The hollow arm of a microscope is open behind and needs a cover, 3,000 a year, with a recess where fingers reach up behind a separate handle that bears the weight. Measured back from the light axis and up from the bench, the arm's rear edge curves from 165 mm at the bench through 184 mm at 130 mm height to 137 mm at 331 mm, where the handle begins; a bevel on the arm's rear corners puts the rim beside the opening 1.1 to 1.6 mm further forward than this curve; the opening narrows from 97 to 82 mm, and M3 bosses face the rear 168 mm back, 60 mm up and 41 mm to either side, and at 146, 285 and 36 mm. The handle's foot hangs down to 372 mm, a lamp lead needs 5 mm along the arm's front wall (98 mm back at 326 mm, 58 mm at 390 mm), a 12 V plug enters centrally 23 mm up, and all is wiped with ethanol.

The cover closes a large curved opening and forms a finger recess, but carries no weight. At 3,000 a year that suits an ABS moulding, which gives the curve, the recess and the screw wells in one piece.

- **Shell:** 2.8 mm from front to back. Its outside lies 1 mm inside the curve of the arm's rear edge, but the bevel puts the rim beside it 1.1 to 1.6 mm inside, so square edges would stand 0.1 to 0.6 mm proud. Both long edges therefore have a 1.6 mm chamfer on the outside, which sinks them at least 1 mm below the rim, so that scatter between the two does not show. It leaves them 1.2 mm thick.
- **Recess:** 70 mm wide, with its floor at 303 mm. Below the handle this leaves an entrance 28 mm high. The walls narrow forward by 1°, and the lip belongs to the handle, so the mould opens straight back without an undercut.
- **Depth:** the recess stops about 5.5 mm short of the arm's front wall, which leaves the lamp lead its passage. Its roof ends about 2 mm under the handle's foot.
- **Screws:** the heads sit in 6.4 mm wells on 2 mm floors, below the outer surface.
- **Plug:** a 12 mm hole, 23 mm up.

CAD program (FreeCAD, mm):

```python
"""Rear cover."""

import FreeCAD as App
import Part
from FreeCAD import Vector
from math import radians, sqrt, tan

X = Vector(1, 0, 0)
Y = Vector(0, 1, 0)
Z = Vector(0, 0, 1)


def pairs(*places):
    """Each place on the right, and its mirror image on the left."""
    return [Vector(way * x, y, z) for x, y, z in places for way in (1, -1)]


FOOT = 4
ARM_TOP = 384
BACK = [(165, 0), (106.5, ARM_TOP, 183.8, 140)]
FACET_AT, FACET_WAY = Vector(0, 92.7, 326), Vector(0, -64, -39.7).normalize()  # flat on the outside of the arm's front wall, from which the depth of the recess is measured
REAR_SCREWS = pairs((41, 168, 60), (36, 146, 285))
COVER_WALL = 2.5
SIDE = [(48, FOOT + 0.5), (39.2, 379.2)]  # the right one of the long edges
EDGE_CHAMFER = 1.6  # on the outside of both, as the arm's rim beside them lies 1.1 to 1.6 forward of BACK
JACK_AT = (0, 23)  # for a separate 12 V adapter


def outline(points, place):
    """A closed wire through points, which place puts in space. (x, y, xm, ym) is reached by an arc through (xm, ym)."""
    edges = []
    for a, b in zip(points, [*points[1:], points[0]]):
        start, end = place(*a[:2]), place(*b[:2])
        if len(b) == 4:
            edges.append(Part.Arc(start, place(*b[2:]), end).toShape())
        else:
            edges.append(Part.LineSegment(start, end).toShape())
    return Part.Wire(edges)


def beyond(at, way):
    """All the room on the far side of the plane through at, square to way."""
    return Part.makeCylinder(400, 400, at, way)


def post(at, along, d, length, draft=1.0):
    """A boss of diameter d at its tip, which grows toward its root."""
    return Part.makeCone(d / 2, d / 2 + length * tan(radians(draft)), length, at, along)


def rod(at, along, d, length):
    return Part.makeCylinder(d / 2, length, at, along)


def shifted(points, dy=0, dz=0):
    return [(p[0] + dy, p[1] + dz, *((p[2] + dy, p[3] + dz) if len(p) == 4 else p[2:])) for p in points]


GRIP, GRIP_DEPTH, COVER_BLEND = (35, 303, 368.5), 12.5, 1.5  # half width, floor and roof of the finger pocket behind the handle
HANDLE_END_AT, HANDLE_END_WAY = Vector(0, 131, 331), App.Rotation(X, -5).multVec(Z)  # it leans, as the mould's halves shut along it


def rounded(half, low, high, r, y):
    """A rectangle with round corners, upright at y."""
    k = r * (1 - sqrt(0.5))
    return outline(
        [
            (half, low + r, half - k, low + k),
            (half, high - r),
            (half - r, high, half - k, high - k),
            (r - half, high),
            (-half, high - r, k - half, high - k),
            (-half, low + r),
            (r - half, low, k - half, low + k),
            (half - r, low),
        ],
        lambda x, z: Vector(x, y, z),
    )


def grip(wall=0):
    half, low, high = GRIP
    sections = []
    for length in (0, 80):
        grow = wall - length * tan(radians(1))
        sections.append(rounded(half + grow, low - grow, high + grow, 7 + grow, 150 - length))
    pocket = Part.makeLoft(sections, True, True)
    pocket = pocket.cut(beyond(FACET_AT + FACET_WAY * (wall - GRIP_DEPTH), FACET_WAY))
    floor = min(pocket.Faces, key=lambda face: face.CenterOfMass.y)
    return pocket.makeFillet(COVER_BLEND + wall, floor.Edges)


def behind_back(depth):
    points = [*shifted(BACK, -depth), (220, ARM_TOP + 60), (220, -60)]
    return Part.Face(outline(points, lambda y, z: Vector(-80, y, z))).extrude(X * 160)


def handle_room():
    return behind_back(8.5).common(beyond(HANDLE_END_AT, HANDLE_END_WAY))


def edge_chamfer(way):
    """What the chamfer takes off a long edge: way is 1 on the right and -1 on the left."""
    (foot, low), (top, high) = SIDE
    start = EDGE_CHAMFER + 1  # the slope begins at BACK, 1 mm behind the cover's outside
    points = [*BACK, (220, ARM_TOP + 60), (220, -60)]
    place = lambda y, z: Vector(way * (foot + (top - foot) * (z - low) / (high - low) - start), y, z)
    return Part.Face(outline(points, place)).extrude(Vector(way, -1, 0) * (start + 1))


part = behind_back(3.8)
part = part.multiFuse([grip(COVER_WALL), *(post(at, Y, 10, 20) for at in REAR_SCREWS)]).removeSplitter()
roots = [
    edge
    for face in part.Faces
    for wire in face.Wires
    if not wire.isSame(face.OuterWire)
    for edge in wire.Edges
]
part = part.makeFillet(COVER_BLEND, roots)
for tool in [behind_back(1), grip(), *(post(at + Y * 2, Y, 6.4, 20) for at in REAR_SCREWS)]:
    part = part.cut(tool)
part = part.cut(handle_room())

sides = outline(
    [*SIDE, *((-x, z) for x, z in reversed(SIDE))],
    lambda x, z: Vector(x, 0, z),
)
part = part.common(Part.Face(sides).extrude(Y * 200))
for tool in [edge_chamfer(1), edge_chamfer(-1), *(rod(at, Y, 3.4, 3) for at in REAR_SCREWS), rod(Vector(JACK_AT[0], 155, JACK_AT[1]), Y, 12, 25)]:
    part = part.cut(tool)

result = part
Part.show(result)
```
